- Holds one connector contact by its pin and spins it at up to 1,000 rpm while colour rings are laid on its barrel.
- Contact: pin 1.6 mm × 11 mm, then a 45° shoulder up to a 2.6 mm barrel. It is pushed in and pulled out along the axis by a gripper that may be 1 mm off.
- Motor shaft: 5 mm, 20 mm long, with a flat 0.5 mm deep from 7 mm to its end. The holder starts 12 mm from the motor's face.
- The contact's shoulder must stop 47 mm from the motor's face.
- Nothing of the holder may reach more than 3 mm past the shoulder: ink goes on from 3.6 mm.
- The barrel turns 0.1 mm from an inking disc, so it must run true.
- Holding force: about 1 N, by an M3 sprung ball.
- 2,400 contacts a day each; 160 holders a year.

With 2,400 pins a day rubbing in a 1.65 mm bore, a soft holder would wear, so this is O1 tool steel, turned, drilled and hardened.

The body is 12 mm across and 36 mm long. Its guiding bore is 11.5 mm long, just more than the pin. A 45° mouth, opening to 3.65 mm, catches a pin that arrives 1 mm off and then stops the contact's shoulder. Behind the guide the hole widens to 3 mm, because a 1.65 mm drill should not go deeper than it must.

The rear seat takes 8 mm of the shaft. An M3 set screw bears on the flat, through a wall of 3.5 mm. A second M3 hole, 30 mm from the rear, holds the ball plunger near the middle of the pin.

Pushed aside by the ball, the pin lies 0.025 mm off the bore's axis, a quarter of the ink gap. The seat must not add to that, so it is ground last, true to a gauge pin in the bore.

CAD program (build123d, mm):

```python
"""Spindle nose. z = 0 is its rear end, 12 mm from the motor's face; z runs toward the contact."""

from build123d import *

CUT = Mode.SUBTRACT
NOSE = (12, 36)
NOSE_SEAT = 9
NOSE_RELIEF = (3, 23.5)
NOSE_BORE = 1.65
NOSE_MOUTH = 1
PLUNGER_Z = 30


def span(size):
    return size if isinstance(size, tuple) else (-size / 2, size / 2)


def rod(d, z, points=((0, 0),), mode=Mode.ADD, plane=Plane.XY):
    z0, z1 = sorted(span(z))
    with BuildSketch(plane.offset(z0)) as plan:
        with Locations(*points):
            Circle(d / 2)
    extrude(plan.sketch, z1 - z0, mode=mode)


def hole(d, z, points=((0, 0),), plane=Plane.XY):
    rod(d, z, points, CUT, plane)


def turned(steps, edge=0, mode=Mode.ADD):
    """A body of revolution about z through (diameter, z); edge breaks its square outside corners."""
    points = [Vector(d / 2, z) for d, z in steps]
    sense = sum(a.cross(b).Z for a, b in zip(points, points[1:] + points[:1]))
    outline = []
    for a, b, c in zip(points[-1:] + points, points, points[1:] + points[:1]):
        square = abs((b - a).dot(c - b)) < 1e-6 and (b - a).cross(c - b).Z * sense > 0
        if edge and square and b.X and min((b - a).length, (c - b).length) > 2.2 * edge:
            outline += [b + (a - b).normalized() * edge, b + (c - b).normalized() * edge]
        else:
            outline.append(b)
    with BuildSketch(Plane.XZ) as section:
        Polygon(*[(p.X, p.Y) for p in outline], align=None)
    revolve(section.sketch, Axis.Z, mode=mode)


ALONG = Plane.YZ  # sketches in y and z; its own z runs along x

(d, length), (relief, deep) = NOSE, NOSE_RELIEF
with BuildPart() as nose:
    turned([(5, 0), (d, 0), (d, length - 3), (d - 6, length), (NOSE_BORE + 2 * NOSE_MOUTH, length), (NOSE_BORE, length - NOSE_MOUTH), (NOSE_BORE, deep), (relief, deep), (relief, NOSE_SEAT), (5, NOSE_SEAT)])
    hole(3, (0, d), [(0, 4.5)], ALONG)
    hole(3, d, [(0, PLUNGER_Z)], ALONG)

result = nose.part
```
